Rubber-tyred wheels on a driven hexagon shaft pull balls into a robot. They slide freely along the shaft, so something must keep them in place. This part fills the longest space on each half of the shaft.

- Shaft: 12.7 mm hexagon, 14.7 mm across its corners, at up to 2,170 rpm.
- One end meets a wheel's hub, 22 mm across. The other meets a shorter sleeve, 21.3 mm across.
- Space between them: 127.7 mm. The row on each half has 0.6 mm of end play.
- It carries no torque, only light end thrust from the wheels.
- The wheels are 60.3 mm across, and the ball must touch them first.
- Cost matters more than finish. Two a year.

With no torque to carry, the sleeve needn't grip the hexagon, so a round bore will do and plain pipe is the cheapest answer. Half-inch schedule 40 PVC pipe is 21.3 mm outside with a 2.8 mm wall. Its 15.7 mm bore passes over the 14.7 mm corners with 0.5 mm all round.

The outside diameter matches the next sleeve and stays within the wheel's 22 mm hub, so both ends bear on a full ring. It also lies 19.5 mm below the tyres' surface, which leaves the ball to the wheels.

I saw it to 127.7 mm and deburr it. There are no holes and no fasteners, because its neighbours trap it. The row's 0.6 mm of end play takes up small errors of sawing.

The part in CadQuery (millimetres):

```python
"""Long sleeve."""

import cadquery as cq

INCH = 25.4
SHEET = 2.5
TUBE = INCH
PIPE_D, PIPE_WALL = 21.3, 2.8  # 1/2 in schedule 40 PVC pipe
FR8_W = 7.9
BEARING_FLANGE = 1.6
SAWN_PLAY = 0.6
INNER_X = 9.5 * INCH
SLOPE_X = 54
ROLLER_WHEEL_W = 20.3
DRUM_W = 29
BEARING_OUT = INNER_X + SHEET + BEARING_FLANGE
IDLER_PLATE_X = SLOPE_X - TUBE / 2 - SHEET
SLEEVES = {"Short sleeve": IDLER_PLATE_X - BEARING_FLANGE - SAWN_PLAY - DRUM_W / 2, "Middle sleeve": 32}
SLEEVES["Long sleeve"] = BEARING_OUT - FR8_W - SAWN_PLAY - DRUM_W / 2 - 2 * ROLLER_WHEEL_W - sum(SLEEVES.values())

length = SLEEVES["Long sleeve"]

result = cq.Workplane("XY").circle(PIPE_D / 2).circle(PIPE_D / 2 - PIPE_WALL).extrude(length)
```
